The rear end of a work deck's frame needs a member that ties it together and carries the ladder hinges. Measure from the frame's underside and its middle. Two 50 mm square tubes end here, outer faces 586 mm from the middle; they have their own 11 mm vent holes for the zinc bath, 25 mm from their ends. Brackets for sliding side decks sit on the front face, 28 to 63 mm up, and an upright guide plate joins that face in the middle, from 7 mm up. On the rear face stand two hinge plates, 9.5 mm thick, from 207 mm outward and 5 to 160 mm up. The ladder's feet, 198 to 205 mm out, press on the member 1 to 15 mm up when it hangs, with about 1 kN each under a climber, and 110 to 123 mm up when it is folded upright. Stays brace the frame behind each hinge. Outdoors, galvanised, within reach of hands; 25 a year.

Everything here meets one flat plane, so the member can be a plate. I cut it from 6.35 mm mild steel; the stays behind the hinges take the hanging ladder's push almost in line, and the plate isn't left to bend.

It is 1,172 mm long, flush with the frame's outer faces, and 65 mm high, which backs the brackets up to their 63 mm. Only the hinges need more. Two ears rise to 160 mm, level with the tops of the hinge plates. They also give the ladder's feet something to press on when it stands upright. That push comes above the stays, and the hinge plates, which stand on edge right beside the feet, stiffen the ears against it. Each ear is 24 mm wide at the top and spreads to 90 at its foot, with 15 mm radii there so that no sharp notch starts a crack.

The laser cuts the whole outline at once. The edges are ground to 0.3 mm at 45°, since people climb past them.

The part in CadQuery (millimetres):

```python
"""Rear beam. x = 0 is the frame's middle, and y points up from mid-height of the frame's tubes, 25 mm above their underside.
The front face is z = 0."""

import cadquery as cq

T6 = 6.35
T8 = 7.94
T10 = 9.53
FRAME_TUBE = (50, 50, 3)
LIGHT_TUBE = (25, 25, 2)
EDGE_BREAK = 0.3  # ground at 45 degrees on open cut edges of pieces too large to tumble; with 0 a piece is its blank
DECK_X = 586
FRAME_Z = 1360
LADDER_X = 185
LADDER_Z = 1400
LADDER_LATCH = 75
HINGE_X = LADDER_X + LIGHT_TUBE[0] / 2 + T8 + 2
HINGE_TOP = LADDER_Z + LADDER_LATCH + 20


def both(*half):
    """The corners of an outline that is the same left and right."""
    return [*half, *((-x, y) for x, y in reversed(half))]


low, high, ear, x = -FRAME_TUBE[1] / 2, LADDER_Z - FRAME_Z, HINGE_TOP - FRAME_Z, HINGE_X + T10 / 2
part = (
    cq.Workplane("XY")
    .polyline(both((DECK_X, low), (DECK_X, high), (x + 45, high), (x + 12, ear), (x - 12, ear), (x - 45, high)))
    .close()
    .extrude(T6)
)

# the beam's ends, the feet of the ears and their tops
part = part.edges("|Z").edges("<X or >X").edges(">Y").fillet(8)
feet = cq.selectors.BoxSelector((-x - 50, high - 1, -1), (x + 50, high + 1, T6 + 1))
part = part.edges("|Z").edges(feet).fillet(15)
part = part.edges("|Z").edges(">Y").fillet(5)

if EDGE_BREAK:
    part = part.faces("<Z or >Z").edges().chamfer(EDGE_BREAK)

result = part
```
